This piece closes a bearing joint on a rail trolley and clamps the inner ring, 10 mm in bore and about 13 mm outside, against its post with an M5 countersunk screw at some 3 kN. At four lever pivots the bearing lies 3.5 mm deep in a 19 mm bore and nothing may stand above the lever; at eight guide rollers the same piece holds a 10 × 26 × 8 mm bearing from below. The post ends 0.2 mm short of the ring's face, rain and grit fall on the joint, and the year takes 240.

Only the inner ring may be touched, so the clamping end is a neck 12.5 mm across and 1.5 mm high. Above it a rim of 18 mm, 2 mm thick, covers most of the 19 mm bore and keeps coarse grit off the seal, with 0.5 mm of air all round so the lever turns freely.

The two add up to 3.5 mm, which brings the top level with the lever. The screw's 11.2 mm head sinks into the cap; its cone is 2.85 mm deep and ends 0.65 mm before the clamping face.

Pressing on the ring between 10 and 12.5 mm, 3 kN gives about 70 MPa. I turn it from 303 stainless bar, which needs no coating outdoors, and face the clamping side second.

CAD program (build123d, mm):

```python
"""Pivot cap."""

from build123d import *

CLEARANCE = {2: 2.4, 3: 3.4, 4: 4.5, 5: 5.5}
SUNK_HEAD = {3: 6.72, 4: 8.96, 5: 11.2}
LEAD_IN = 0.4
RING_SHOULDER = 12.5
CAP_D, CAP_RIM, CAP_H = 18, 2, 3.5


def half_section(steps):
    """Half the section of a round piece about z, from (diameter, z) corners."""
    with BuildSketch(Plane.XZ) as section:
        Polygon(*[(d / 2, z) for d, z in steps], align=None)
    return section.sketch


def countersunk(m, depth, d=None):
    d = d or CLEARANCE[m]
    return [(SUNK_HEAD[m], 0), (d, (SUNK_HEAD[m] - d) / 2), (d, depth)]


def shaft_end(d, z, way):
    """The two corners of a chamfer at an end that looks up (1) or down (-1), listed upward."""
    return [(d, z - way * LEAD_IN), (d - 2 * LEAD_IN, z)][::way]


def turned(outside, inside):
    """A turned piece from its outer and its inner (diameter, z) corners, both listed upward."""
    with BuildPart() as piece:
        revolve(half_section([*outside, *inside[::-1]]), Axis.Z)
    return piece.part


def cap_profile():
    return ([(RING_SHOULDER, 0), (RING_SHOULDER, CAP_H - CAP_RIM), (CAP_D, CAP_H - CAP_RIM), *shaft_end(CAP_D, CAP_H, 1)],
            [(d, CAP_H - depth) for d, depth in countersunk(5, CAP_H)[::-1]])


result = turned(*cap_profile())
```
